This closes the dust bin of a cleaning robot and is also what the owner lifts the full bin by: up to 15 N, until two spring catches let the bin go. Measured from the bin's rim plane and the robot's centre (front -y), the rim is 123.2 wide and runs from y -40.6 to 79.6, with corners of 9.6 in front and 29.6 behind, and a wall of 1.2. At y -8 each side wall has a lug 6 wide that stands out to x ±62.5 and ends 9 below the rim. A filter of 54 diameter at y 45 reaches to 1 below the rim, an air pipe ends 15.5 below it at y -25, and a lid leaves 1.5 above it. Beside the lugs there is room out to x ±67 and 12.5 down. It must open by finger but never by lifting, and works in dust; 200,000 are needed a year.

With only 1.5 mm under the lid, nothing may stand proud, so the handle is sunk: a pocket of 36 x 18 mm, 8 mm deep, with a 1.6 mm grip across it. The plate is 1.2 mm thick, and the whole is one ABS moulding.

A loop on each side drops over the bin's lug, with a square shoulder under it. Lifting pulls the loop straight and can't open it; a finger pulls its tail outward. Each loop has two legs of 2.8 x 1.1 mm, so 15 N on both gives 15 / (4 x 3.1) = 1.2 MPa. A rib 7 mm deep runs from the handle to within about 2 mm of both loops and keeps the thin plate from bowing when it is lifted.

Round the underside a lip 3 mm deep enters the bin with 0.25 mm to spare, which centres the cover and keeps dust in.

The part in FreeCAD (millimetres):

```python
"""Bin cover."""

import math

import FreeCAD as App
import Part
from FreeCAD import Vector

DRAFT = 1
CORE_DRAFT = 0.6  # rib, loops and their windows
BODY_R = 125
WELL_W = 124
WELL_FRONT = -41
WELL_REAR = 80
BIN_WALL = 1.2
BIN_GAP = 0.4
BIN_SIDE = WELL_W / 2 - BIN_GAP
HANDLE, HANDLE_Y, COVER_RIB_H = (36, 18, 8), -8, 7
LATCH_W = 12.6
LATCH_T = 1.1
LATCH_DROP = 9
LATCH_TAIL = 2.4
LATCH_LUG_W = 6


def rectangle(z, inset, length, width, y, front=0, rear=0):
    """A wire at height z, centred on (0, y), with front and rear corner radii."""
    x, low, high = length / 2 - inset, y - width / 2 + inset, y + width / 2 - inset
    if not front:
        return Part.makePolygon([Vector(-x, low, z), Vector(x, low, z), Vector(x, high, z), Vector(-x, high, z), Vector(-x, low, z)])
    f, r = front - inset, rear - inset
    k = 1 - math.sqrt(0.5)
    corners = [
        (Vector(x - f, low, z), Vector(x - k * f, low + k * f, z), Vector(x, low + f, z)),
        (Vector(x, high - r, z), Vector(x - k * r, high - k * r, z), Vector(x - r, high, z)),
        (Vector(-x + r, high, z), Vector(-x + k * r, high - k * r, z), Vector(-x, high - r, z)),
        (Vector(-x, low + f, z), Vector(-x + k * f, low + k * f, z), Vector(-x + f, low, z)),
    ]
    edges = []
    for i, corner in enumerate(corners):
        edges.append(Part.Arc(*corner).toShape())
        edges.append(Part.LineSegment(corner[2], corners[(i + 1) % 4][0]).toShape())
    return Part.Wire(edges)


def drafted(outline, start, end, angle=DRAFT):
    """The outline at height start, narrowing by the draft angle toward height end."""
    inset = abs(end - start) * math.tan(math.radians(angle))
    return Part.makeLoft([rectangle(start, 0, *outline), rectangle(end, inset, *outline)], True, True)


def side_pair(profile, y, width, start, end):
    """A profile of (x, z) as a drafted strip at y, and its mirror image."""
    points = [Vector(x, y - width, z) for x, z in profile]
    strip = Part.Face(Part.makePolygon(points + points[:1])).extrude(Vector(0, 2 * width, 0))
    strip = strip.common(drafted((2 * BODY_R, width, y), start, end, CORE_DRAFT))
    return [strip, strip.mirror(Vector(0, 0, 0), Vector(1, 0, 0))]


def well_plan(grow):
    return (WELL_W + 2 * grow, WELL_REAR - WELL_FRONT + 2 * grow, (WELL_FRONT + WELL_REAR) / 2, 10 + grow, 30 + grow)


def handle_pocket(grow):
    length, width, depth = HANDLE
    outline = (length + 2 * grow, width + 2 * grow, HANDLE_Y, 6 + grow, 6 + grow)
    return drafted(outline, BIN_WALL, BIN_WALL - depth - grow, 3)


LATCH_X, LATCH_TIP = BIN_SIDE + 0.1, -LATCH_DROP - 2.8


def latch_windows():
    bar = -LATCH_DROP - 0.1
    return side_pair([(BIN_SIDE, bar), (BIN_SIDE + 5, bar), (BIN_SIDE + 5, 2), (BIN_SIDE, 2)], HANDLE_Y, LATCH_LUG_W + 1, 2, LATCH_TIP)


def make_bin_cover():
    """Its underside is z = 0. Two loops lock it to the bin, so that its handle lifts both; a finger pulls a loop's tail outward to open it."""
    length, width, depth = HANDLE
    plug, back, tail = -BIN_GAP - BIN_WALL - 0.25, LATCH_X + LATCH_T, LATCH_TIP + BIN_WALL
    loop = [(BIN_SIDE - 1, 0), (LATCH_X, 0), (LATCH_X + 0.1, LATCH_TIP + 1.5), (back, LATCH_TIP), (back + LATCH_TAIL, LATCH_TIP), (back + LATCH_TAIL, tail), (back + 0.12, tail),
            (back, BIN_WALL), (BIN_SIDE - 1, BIN_WALL)]
    cover = drafted(well_plan(plug), 0, -3, 2)
    cover = cover.cut(drafted(well_plan(plug - 1.1), 0, -3, 0.1))
    plate = Part.Face(rectangle(0, 0, *well_plan(-BIN_GAP))).extrude(Vector(0, 0, BIN_WALL))
    cover = cover.fuse(plate).removeSplitter()
    rib = drafted((WELL_W + 2 * plug - 1, 1.1, HANDLE_Y), 0, -COVER_RIB_H, CORE_DRAFT)  # from the handle to the loops
    cover = cover.fuse(rib).removeSplitter()
    cover = cover.fuse(handle_pocket(BIN_WALL)).removeSplitter()
    cover = cover.cut(handle_pocket(0))
    grip = drafted((1.6, width + 1, HANDLE_Y), BIN_WALL - depth, BIN_WALL)
    cover = cover.fuse(grip).removeSplitter()
    cover = cover.multiFuse(side_pair(loop, HANDLE_Y, LATCH_W, BIN_WALL, LATCH_TIP)).removeSplitter()
    for window in latch_windows():
        cover = cover.cut(window)
    return cover.removeSplitter()


result = make_bin_cover()
Part.show(result)
```
